A pull starter's 3 mm nylon rope leaves through a plastic neck, which dusty rope would soon saw through. Design the lining.

- The neck has a 6 mm hole, 14.35 mm long, between a chamber inside and an open socket 12 mm across outside. A solid ring forms its inner 2.5 mm, and four ribs the rest; their outer ends are rounded to about R2.
- Inside, the rope arrives up to 40° off the hole's axis.
- Outside, the user may pull up to 55° off that axis, in the worst direction.
- Rope tension reaches 200 N. The rope must touch only the lining at both ends.
- It is fitted from outside, and must not come out with the rope.
- Dust, water, fuel and oil mist.
- 40,000 a year.

Both ends bend the rope, so both get a bell of 3 mm radius, as large as the rope's diameter. The outer bell turns through a full 90°, more than the 55° asked. The inner one turns through 50°, which covers the rope's 40°.

The tube is 6 mm outside with a 0.75 mm wall, leaving a 4.5 mm bore for the 3 mm rope. An 11.6 mm rim sits on the ends of the ribs in the 12 mm socket and stops the guide from being pulled inward.

A piece with two finished bells could not pass through the hole. It therefore goes in with a straight tail, which is flared in place to about 7.6 mm and locks it. Stainless steel 304 stands the wet and the rubbing. The blank is deep drawn from strip in several steps, like a long eyelet, since a 4.5 mm bore some 17 mm deep in so thin a wall can't be pierced from solid wire. Its closed end is cut out and its rim trimmed; it is then annealed at the tail so that it can stretch by about a third, and tumbled smooth for the rope.

CAD program (FreeCAD, mm):

```python
"""Rope guide."""

import math

import FreeCAD as App
import Part
from FreeCAD import Vector

CHAMBER_END = 33.5
GUIDE_D, GUIDE_WALL, GUIDE_RIM, BELL_R, FLARE = 6, 0.75, 11.6, 3, 50
GUIDE_TOP, FLARE_START = 48.6, CHAMBER_END + 0.4
BELL_CENTRE = GUIDE_D / 2 - GUIDE_WALL + BELL_R


def on_bell(z, r, angle):
    a = math.radians(angle)
    return Vector(BELL_CENTRE + r * math.cos(a), 0, z + r * math.sin(a))


flare = FLARE
tail = 0

# pushed in at the neck's mouth; a spindle through its bore then flares the inner end. Before that it has a straight tail
end = FLARE_START - GUIDE_TOP - tail
inner, outer = BELL_R - GUIDE_WALL, BELL_R

rim_top = Vector(GUIDE_RIM / 2, 0, 0)
rim_bottom = Vector(GUIDE_RIM / 2, 0, -GUIDE_WALL)
bell_bottom = Vector(BELL_CENTRE, 0, -GUIDE_WALL)
outside_top = Vector(GUIDE_D / 2, 0, -BELL_R)
outside_end = Vector(GUIDE_D / 2, 0, end)
flare_outside = on_bell(end, inner, 180 + flare)
flare_bore = on_bell(end, outer, 180 + flare)
bore_end = Vector(GUIDE_D / 2 - GUIDE_WALL, 0, end)
bore_top = Vector(GUIDE_D / 2 - GUIDE_WALL, 0, -BELL_R)
bell_top = Vector(BELL_CENTRE, 0, 0)

profile = Part.Wire([
    Part.LineSegment(rim_top, rim_bottom).toShape(),
    Part.LineSegment(rim_bottom, bell_bottom).toShape(),
    Part.Arc(bell_bottom, on_bell(-BELL_R, inner, 135), outside_top).toShape(),
    Part.LineSegment(outside_top, outside_end).toShape(),
    Part.Arc(outside_end, on_bell(end, inner, 180 + flare / 2), flare_outside).toShape(),
    Part.LineSegment(flare_outside, flare_bore).toShape(),
    Part.Arc(flare_bore, on_bell(end, outer, 180 + flare / 2), bore_end).toShape(),
    Part.LineSegment(bore_end, bore_top).toShape(),
    Part.Arc(bore_top, on_bell(-BELL_R, outer, 135), bell_top).toShape(),
    Part.LineSegment(bell_top, rim_top).toShape(),
])

result = Part.Face(profile).revolve(Vector(0, 0, 0), Vector(0, 0, 1), 360)
Part.show(result)
```
